This is the fixed half of the swivel on which a water cannon's barrel pitches. It closes the bearing housing and leads water in. Depths run along the axis from the housing's front face.
- Housing: bore 84.98, outside 100, ends at depth 72. The last bearing's outer ring ends at 46. Six countersunk holes for M5 are spaced evenly round it at depth 60. Midway between two of them, at depth 52.8, a 3.5 mm drain hole looks down.
- Turning spigot: journal 57 from depth 53.5 to 72. In front of it sits a circlip 78 across.
- Water arrives through an elbow, 76 outside and 62 bore, whose end is at depth 82 and which stays joined for good.
- 12 bar surges push the joint apart. Recoil of 1.8 kN acts across the axis, 62 in front of the housing.
- Leakage must never reach the bearings.
- The barrel must come off as a unit.

I turn it from 6061, which welds to the elbow. A pilot of 84.92 enters the housing for 26 mm and stops against the bearing's outer ring. It takes the recoil's moment, 1.8 kN × 121 mm = 218 N m, with about 24 MPa at its ends.

Water pushes on the 57 mm journal with 3.1 kN at 12 bar. Six radial M5 screws through the housing hold that, 510 N each; with them out, the barrel slides off. Their threads are blind, so they open no way for water.

An O-ring of 2.5 mm sits in a 61 mm groove round the journal, squeezed by a fifth. In front of it the bore opens to 81, which clears the circlip and collects any leakage. A 3 mm hole drains it outside before it gets to the bearings.

Behind the 100 mm flange a neck of 76 meets the elbow, and the bore widens from 57.2 to 62. That weld is only 10 mm from the pilot, so pilot, bore and groove are finished after welding.

CAD program (build123d, mm):

```python
"""Pitch base. Its weld lies close, so pilot, bore and groove are finished after welding."""

from functools import cache
from math import cos, radians, sin
from build123d import *

PITCHES = {3: 0.5, 4: 0.7, 5: 0.8, 6: 1, 8: 1.25, 10: 1.5, 12: 1.75, 14: 1.5, 16: 1.5}
SLIP = 0.06  # play of a pilot, taken off the shaft
GRIP = 0.02
SEAL_CORD = 2.5
PIPE_D = 76
PIPE_BORE = 62
PITCH_FACE_X = -62
SWIVEL_D = 100
SWIVEL_L = 72
SWIVEL_LIP = 6
SWIVEL_BEARING = (65, 85, 10)
SWIVEL_JOURNAL = 57
WEEP_D = 3
WHEEL_L = 20
SWIVEL_SCREWS_DEPTH = 60
SWIVEL_SEAT = round(SWIVEL_BEARING[1] - GRIP, 2)
SEAT_DEPTH = SWIVEL_LIP + 2 * SWIVEL_BEARING[2] + WHEEL_L
SEAT_END = SEAT_DEPTH + 7.5
LOOP_X = PITCH_FACE_X - SWIVEL_L - 10
DOWN = (Align.CENTER, Align.CENTER, Align.MAX)
CUT = Mode.SUBTRACT
X = Vector(1, 0, 0)


def frame(origin, z=(0, 0, 1), x=None):
    return Location(Plane(origin=origin, x_dir=x, z_dir=z))


def polar(r, angle):
    return r * cos(radians(angle)), r * sin(radians(angle))


def outline(points, radius=0, plane=Plane.XY):
    """A sketch through points, with rounded corners."""
    turn = sum(a[0] * b[1] - a[1] * b[0] for a, b in zip(points, points[1:] + points[:1]))
    with BuildSketch(plane) as sketch:
        Polygon(*(points if turn > 0 else points[::-1]), align=None)
        if radius:
            fillet(sketch.vertices(), radius)
    return sketch.sketch


def half_section(*corners):
    """The section of a round piece about z: (diameter, z), or (diameter, z, chamfer)."""
    spots, points = [Vector(c[0] / 2, c[1]) for c in corners], []
    for k, (corner, spot) in enumerate(zip(corners, spots)):
        beside = (spots[k - 1], spots[(k + 1) % len(spots)])
        points += [spot + (other - spot).normalized() * corner[2] for other in beside] if len(corner) > 2 else [spot]
    return outline([(p.X, p.Y) for p in points], plane=Plane.XZ)


@cache
def tap_room(m, depth, through):
    pilot, tip = m - PITCHES[m], depth + 2.5 * PITCHES[m]
    below = [(0, -depth)] if through else [(pilot, -depth), (pilot, -tip), (0, -tip - 0.3 * pilot)]
    with BuildPart() as room:
        revolve(half_section((0, 0), (m, 0), (m, -depth), *below), Axis.Z)
    return room.part


def drill(d, depth):
    """A plain hole down from each location."""
    Cylinder(d / 2, depth, align=DOWN, mode=CUT)


def tap(m, depth, through=False):
    """A tapped hole down from each location; a blind one is drilled on past its thread."""
    add(tap_room(m, depth, through), mode=CUT)


SWIVEL_SCREWS = [frame((*polar(SWIVEL_D / 2, a), -SWIVEL_SCREWS_DEPTH), (*polar(1, a), 0)) for a in range(30, 360, 60)]
SEAL_DEPTH, SEAL_GROOVE, BASE_PILOT, BASE_BORE = SWIVEL_L - 6, (SWIVEL_JOURNAL + 1.6 * SEAL_CORD, 3.4), SWIVEL_SEAT - SLIP, SWIVEL_JOURNAL + 0.2
WEEP = frame((-SWIVEL_D / 2, 0, WEEP_D / 2 - SEAT_END - 0.8), -X)  # what passes the pressure seal runs out here, short of the bearings; on the pitch swivel it looks down


def swivel_base(*foot):
    """The pilot that closes the housing and seals on the spigot, over a foot."""
    floor, (groove, wide) = -SEAT_END - 1, SEAL_GROOVE
    with BuildPart() as part:
        revolve(half_section((81, -SEAT_DEPTH), (BASE_PILOT, -SEAT_DEPTH, 0.6), (BASE_PILOT, -SWIVEL_L), (SWIVEL_D, -SWIVEL_L, 0.5), *foot, (BASE_BORE, -SWIVEL_L - 2), (BASE_BORE, -SEAL_DEPTH - wide / 2),
                             (groove, -SEAL_DEPTH - wide / 2), (groove, wide / 2 - SEAL_DEPTH), (BASE_BORE, wide / 2 - SEAL_DEPTH), (BASE_BORE, floor, 1), (81, floor)), Axis.Z)
        with Locations(*[at * Pos(0, 0, (BASE_PILOT - SWIVEL_D) / 2) for at in SWIVEL_SCREWS]):
            tap(5, 8)
        with Locations(WEEP):
            drill(WEEP_D, 11)
    return part.part


end = LOOP_X - PITCH_FACE_X

result = swivel_base((SWIVEL_D, -SWIVEL_L - 4, 0.5), (PIPE_D, -SWIVEL_L - 4), (PIPE_D, end), (PIPE_BORE, end))
```
